This upright is the rear left corner of a dresser and also its leg. Sizes in mm: x from the case's outer left face, y from its front, z from the floor.

- An 18 thick side panel meets it at y = 400, from z = 159 to 875. Its 8 mm dowels are at x = 9, z = 217, 417, 617 and 817.
- Two rails, from y = 408 to 478, end against it at x = 18, with dowels at y = 425 and 461, z = 169 and 865.
- A low panel ends there too, with dowels at y = 475, z = 56 and 120.
- A 6 thick back, front face at y = 478, runs 7 past x = 18, from z = 159 up.
- The top lies at z = 875. Nothing may pass y = 490.
- A screw-in glide, 14 across and 2 thick, with a 4 x 16 screw, goes underneath.
- Load: about 400 N down, and 200 N sideways when the dresser is pushed.
- Dry bedroom; 500 a year.

The rails and the side's outer face leave 18 mm, so this is a flat ash board with its grain upright, routed to one outline and painted. Ash holds the dowels and the glide's screw.

It is 90 mm wide over the case, enough for the rail ends and the back. Below z = 159 the front edge curves in to a 50 mm toe, which lightens the leg and still leaves wood all round the glide. The low panel braces it sideways.

The back sits in a groove 6.2 mm wide and 8 mm deep, with a 6 mm lip behind it. The groove stops just below the back's lower edge, so the leg keeps its full thickness.

Dowel holes go 18 mm into the front edge but only 12 mm into the inner face, where 6 mm of wood remains to keep them from showing outside.

CAD program (CadQuery, mm):

```python
"""Rear post left."""

import cadquery as cq

DEPTH = 495
HEIGHT = 895
TOP_T = 20
OVERHANG = 5
BOARD, PLY = 18, 6  # stock thicknesses
CLEAR = 159  # under the rails and the sides
REAR_POST, REAR_TOE, REAR_SHIN = 90, 50, (59, 80)  # width over the case, width at the toe, and width and height partway up the leg
RAIL_T = 20
RAIL_W, GROOVE, FIT = 70, 8, 0.2  # rear rails; depth and play of the grooves
GLIDE_H = 2
CASE_D = DEPTH - OVERHANG
CASE_TOP = HEIGHT - TOP_T
BACK_Y = CASE_D - 2 * PLY
REAR_RAIL_Y, BASE_Y = BACK_Y - RAIL_W, BACK_Y + PLY - BOARD / 2
DOWEL_D = 8
SHALLOW = 12
EVEN = 18
SIDE_ZS = [CLEAR + 58 + 200 * i for i in range(4)]
REAR_RAIL_YS, BASE_ZS = [REAR_RAIL_Y + 17, BACK_Y - 17], [56, 120]
LOW_Z, HIGH_Z = CLEAR + RAIL_T / 2, CASE_TOP - RAIL_T / 2
PILOT = {3: 2, 3.5: 2.5, 3.9: 2.8, 4: 2.8, 4.2: 3, 4.8: 3.5}


def handed(part, hand):
    """Pieces are drawn for the left (hand 1), and mirrored for the right (hand -1)."""
    return part if hand > 0 else part.mirror("YZ")


hand = 1

front = CASE_D - REAR_POST
inner = cq.Workplane("YZ", origin=(BOARD, 0, 0))

# The hollow front edge of a rear leg runs from the toe up to the post
post = (
    cq.Workplane("YZ")
    .moveTo(CASE_D - REAR_TOE, GLIDE_H)
    .threePointArc((CASE_D - REAR_SHIN[0], REAR_SHIN[1]), (front, CLEAR))
    .lineTo(front, CASE_TOP)
    .lineTo(CASE_D, CASE_TOP)
    .lineTo(CASE_D, GLIDE_H)
    .close()
    .extrude(BOARD)
)

# groove for the back, stopped above the leg
groove = (
    inner.pushPoints([(BACK_Y + (PLY - FIT) / 2, CASE_TOP)])
    .slot2D(2 * (CASE_TOP - CLEAR) + PLY + FIT, PLY + FIT, 90)
    .extrude(-GROOVE)
)

side_dowels = (
    cq.Workplane("XZ", origin=(0, front, 0))
    .pushPoints([(BOARD / 2, z) for z in SIDE_ZS])
    .circle(DOWEL_D / 2)
    .extrude(-EVEN)
)
inner_dowels = (
    inner.pushPoints(
        [(y, z) for y in REAR_RAIL_YS for z in (LOW_Z, HIGH_Z)]
        + [(BASE_Y, z) for z in BASE_ZS]
    )
    .circle(DOWEL_D / 2)
    .extrude(-SHALLOW)
)
glide_pilot = (
    cq.Workplane("XY", origin=(BOARD / 2, CASE_D - REAR_TOE / 2, GLIDE_H))
    .circle(PILOT[4] / 2)
    .extrude(17)
)

post = post.cut(groove).cut(side_dowels).cut(inner_dowels).cut(glide_pilot)

result = handed(post, hand)
```
